- Takes the torque of a robot's bend axis from the reducer's output to the wrist housing, and closes that side against coolant mist.
- Datum: the axis and the housing's ring face.
- Housing ring: aluminium, 182 mm outside, 152 mm bore, with 20 M5 threads at radius 84, 18° apart.
- Reducer output: a 104 mm disc whose face stands 10 mm outside the datum. M8 threads in three groups, 120° apart: three at radius 42, 30° apart, and two at radius 25, 40° apart. Two 8 mm dowels stand at radius 42, midway between groups.
- Old grease leaves through a 7 mm hole in the disc's middle.
- The reducer's fixed case, 114 mm across, ends level with the datum; don't touch it.
- Peak 1,025 N m. 400 a year.

The part is round and joins two concentric seats, so it is turned from a slug of 6061-T6; the holes follow in a jig and on the mill.

A recess of 104.04 mm centres it on the output disc. A 151.96 mm spigot enters the ring, with an O-ring groove. Between them the underside is hollowed, which clears the fixed case by 4 mm or more.

The middle is 17 mm thick. Fifteen M8 screws sit in counterbores on hardened washers. At 27 kN each and a friction of 0.12 they hold 0.12 × 27 × (9 × 42 + 6 × 25) = 1,710 N m, without the dowels' help.

The rim is 6 mm thick and takes twenty M5 screws. Each must clamp with 1,025 / (0.12 × 0.084 × 20) = 5.1 kN, or about 155 N/mm² under its head, so they need no washers.

A central M10 × 1 thread lets the grease out and takes a plug. Anaerobic flange sealant between cap and disc keeps the grease from the screws, and the mist out. Threads in rim and face serve to jack or pull the cap off.

The part in CadQuery (millimetres):

```python
"""Wrist cap."""

import math
import cadquery as cq

PITCH = {3: 0.5, 4: 0.7, 5: 0.8, 6: 1, 8: 1.25, 10: 1.5, 12: 1.75, 16: 2, 20: 2.5}                   # ISO 261 coarse
TAP_DRILL = {3: 2.5, 4: 3.3, 5: 4.2, 6: 5, 8: 6.8, 10: 8.5, 12: 10.2, 16: 14, 20: 17.5}
CLEAR = {3: 3.4, 4: 4.5, 5: 5.5, 6: 6.6, 8: 9, 10: 11, 12: 13.5, 16: 17.5, 20: 22}                   # ISO 273 medium
WASHER = {6: (6.4, 11, 1.6), 8: (8.4, 15, 1.6), 10: (10.5, 18, 1.6), 16: (17, 28, 2.5)}             # ISO 7092, hardened
POINT_ANGLE = 140                               # drill point
PLAY = 0.04


def polar(r, angle):
    return r * math.cos(math.radians(angle)), r * math.sin(math.radians(angle))


def ring(r, count, start=0):
    return [polar(r, start + 360 * k / count) for k in range(count)]


def groups(r, groups_n, start, each, step):
    """Bolt groups: each holes, step degrees apart, repeated round the circle."""
    return [polar(r, start + 360 * g / groups_n + step * (k - (each - 1) / 2)) for g in range(groups_n) for k in range(each)]


RING_D, RING_Y, CAP_FACE = 182, -108, -135
CARRIER_D = 104
B_BOLTS = groups(42, 3, 90, 3, 30) + groups(25, 3, 90, 2, 40)
B_DOWELS = [polar(42, 30), polar(42, 150)]
DOWEL_D = 8
O_GROOVE = (2.8, 1.6)
RING_SEAT_D = 152

TOP = RING_Y - CAP_FACE
CAP_PILOT_R, CAP_SPIGOT_R = (CARRIER_D + PLAY) / 2, (RING_SEAT_D - PLAY) / 2
WRIST_CAP = [(0, 10), (CAP_PILOT_R, 10), (CAP_PILOT_R, 5.6), (CAP_PILOT_R + 0.6, 5), (61, 5), (64, -6), (75.2, -6), (CAP_SPIGOT_R, -5), (CAP_SPIGOT_R, 0), (RING_D / 2, 0), (RING_D / 2, 5), (RING_D / 2 - 1, 6),
             (76, 6), (59, TOP), (0, TOP)]


def spun(corners):
    """A profile of corners (radius, level), revolved about z."""
    return cq.Workplane("XZ").polyline(corners).close().revolve(360, (0, 0, 0), (0, 1, 0))


def drill_point(d):
    return d / 2 / math.tan(math.radians(POINT_ANGLE / 2))


groove = (
    cq.Workplane("XY", origin=(0, 0, -4.2))
    .circle((RING_SEAT_D + 1) / 2)
    .circle(RING_SEAT_D / 2 - O_GROOVE[1])
    .extrude(O_GROOVE[0])
)
cap = spun(WRIST_CAP).cut(groove)

rim_face = cq.Workplane("XY", origin=(0, 0, 6))
top_face = cq.Workplane("XY", origin=(0, 0, TOP))

cap = cap.copyWorkplane(rim_face).pushPoints(ring(84, 20, 9)).hole(CLEAR[5], 7)
cap = cap.copyWorkplane(top_face).pushPoints(B_BOLTS).cboreHole(CLEAR[8], WASHER[8][1] + 1, 7.5, 18)

# for a puller
jack_drill, jack_depth = TAP_DRILL[4], 8 + 2.5 * PITCH[4]
jack = spun([
    (0, TOP), (2, TOP), (2, TOP - 8), (jack_drill / 2, TOP - 8),
    (jack_drill / 2, TOP - jack_depth), (0, TOP - jack_depth - drill_point(jack_drill)),
])
for x, y in ring(50, 2, 163):
    cap = cap.cut(jack.translate((x, y, 0)))

cap = cap.copyWorkplane(rim_face).pushPoints(ring(84, 4, 90)[:3]).hole(5, 8)

# Each output is centred by its pilot, and clocked by dowels twice as long as thick.
dowel_end = WRIST_CAP[0][1] + DOWEL_D + 1.5
dowel_hole = spun([
    (0, WRIST_CAP[0][1]), (DOWEL_D / 2, WRIST_CAP[0][1]),
    (DOWEL_D / 2, dowel_end), (0, dowel_end + drill_point(DOWEL_D)),
])
for x, y in B_DOWELS:
    cap = cap.cut(dowel_hole.translate((x, y, 0)))

# M10 x 1, for a grease gun's nipple or a plug.
result = cap.copyWorkplane(top_face).pushPoints([(0, 0)]).hole(10, 19)
```
